The camera of a drone stands on this piece, which also links the two uprights of its tilting cradle. Datum: the gimbal's middle plane (x, to the right), the tilt axis (y, forward) and the uprights' underside. Each upright stands on a foot 8 mm wide across the aircraft and 50 mm long, with two M3 threads from below along its middle, at y = ±18, with x = 91 on the right and −100 on the left. Their spacing may vary by half a millimetre, and the tilt bearings must not be strained by it. The camera weighs up to 1 kg and is held by a 1/4-20 screw from below, near x = −12, y = −12. Different cameras must be shifted fore and aft, and sideways in steps, to balance. A 1.5 mm rubber pad goes under the camera. The ground is close at full roll: stay within 9 mm below the datum, between x = −106 and 100 and between y = −30 and 30. A knock gives 35 N downward or fore and aft. 100 a year.

The span between the uprights' screws is 191 mm. A flat 1.5 mm sheet would sag more than 4 mm under 35 N and pull the tilt axles out of line. With both long edges folded down to a depth of 8 mm, it sags about 0.2 mm and carries some 33 MPa. So the tray is a laser-cut channel, 201 × 58 mm, in 5052-H32, which folds without cracking at a 1.5 mm inside radius.

The flanges point down and leave the top clear for the camera. Their ends taper by 8 × 4 mm, because those corners come nearest the ground.

Three slots, 6.6 mm wide and 18 mm apart, let the camera screw travel 16 mm fore and aft. The holes for the uprights are slotted by 1.5 mm across the aircraft, so their screws can be tightened after the bearings have found their place. Four larger slots save weight.

The model, in OpenSCAD:

```openscad
/* Camera tray. A shallow channel, its flanges down: stiff enough to keep the two tilt axles in line.
z = 0 is the underside of the sheet, 1.5 below the uprights' underside. */

$fn = 96;
eps = 0.01;

CLEAR_3 = 3.4;  // clearance hole
CHEEK_RIGHT = 87;
CHEEK_LEFT = -96;
CHEEK_FOOT = [50, 12, 8];
CHEEK_SCREWS = 36;
CRADLE_T = 1.5;
CRADLE_W = 58;
CRADLE_H = 8;
CRADLE_BEND = 1.5;
CRADLE_TAPER = [8, 4];
CRADLE_L = CHEEK_RIGHT - CHEEK_LEFT + 2 * CHEEK_FOOT[2] + 2;
CRADLE_MID = (CHEEK_LEFT + CHEEK_RIGHT) / 2;
CRADLE_TAKE_UP = 1.5;
TRIPOD_SLOT = [16, 6.6];  // travel fore and aft, and width
TRIPOD_SLOT_Y = -8;
TRIPOD_SLOT_STEP = 18;
CAMERA_X = -12;

function cradle_screws() = [
    for (x = [CHEEK_RIGHT + CHEEK_FOOT[2] / 2, CHEEK_LEFT - CHEEK_FOOT[2] / 2], side = [1, -1])
        [x, side * CHEEK_SCREWS / 2]
];

// A slot along x; travel is the distance between the centres of its ends.
module slot(travel, width) {
    hull()
        for (side = [-1, 1])
            translate([side * travel / 2, 0])
                circle(d = width);
}

module rounded_rectangle(size, r) {
    offset(r = r)
        square([size[0] - 2 * r, size[1] - 2 * r], center = true);
}

module tripod_slots() {
    for (i = [-1, 0, 1])
        translate([i * TRIPOD_SLOT_STEP, 0])
            rotate(90)
                slot(TRIPOD_SLOT[0], TRIPOD_SLOT[1]);
}

module cradle_openings() {
    translate([CAMERA_X, TRIPOD_SLOT_Y])
        tripod_slots();
    for (x = [-67, 67], y = [-12, 12])
        translate([CRADLE_MID + x, y])
            slot(36 - 14, 14);
    for (p = cradle_screws())
        translate(p)
            slot(CRADLE_TAKE_UP, CLEAR_3);
}

// What is cut off both ends of a flange whose edge lies at that y.
module flange_tapers(edge) {
    long = CRADLE_TAPER[0];
    deep = CRADLE_TAPER[1];
    for (side = [-1, 1])
        translate([CRADLE_MID + side * CRADLE_L / 2, edge])
            polygon([[long, 0], [0, deep], [-long, 0], [0, -deep]]);
}

module channel_profile() {
    translate([0, CRADLE_T - CRADLE_H])
        difference() {
            rounded_rectangle([CRADLE_W, 2 * CRADLE_H], CRADLE_BEND + CRADLE_T);
            rounded_rectangle([CRADLE_W - 2 * CRADLE_T, 2 * (CRADLE_H - CRADLE_T)], CRADLE_BEND);
            translate([-CRADLE_W / 2 - eps, -CRADLE_H - eps])
                square([CRADLE_W + 2 * eps, CRADLE_H + eps]);
        }
}

module tray() {
    difference() {
        translate([CRADLE_MID, 0, 0])
            rotate([90, 0, 90])
                linear_extrude(CRADLE_L, center = true)
                    channel_profile();
        translate([0, 0, -eps])
            linear_extrude(CRADLE_T + 2 * eps)
                cradle_openings();
        rotate([90, 0, 0])
            linear_extrude(2 * CRADLE_W, center = true)
                flange_tapers(CRADLE_T - CRADLE_H);
    }
}

tray();
```
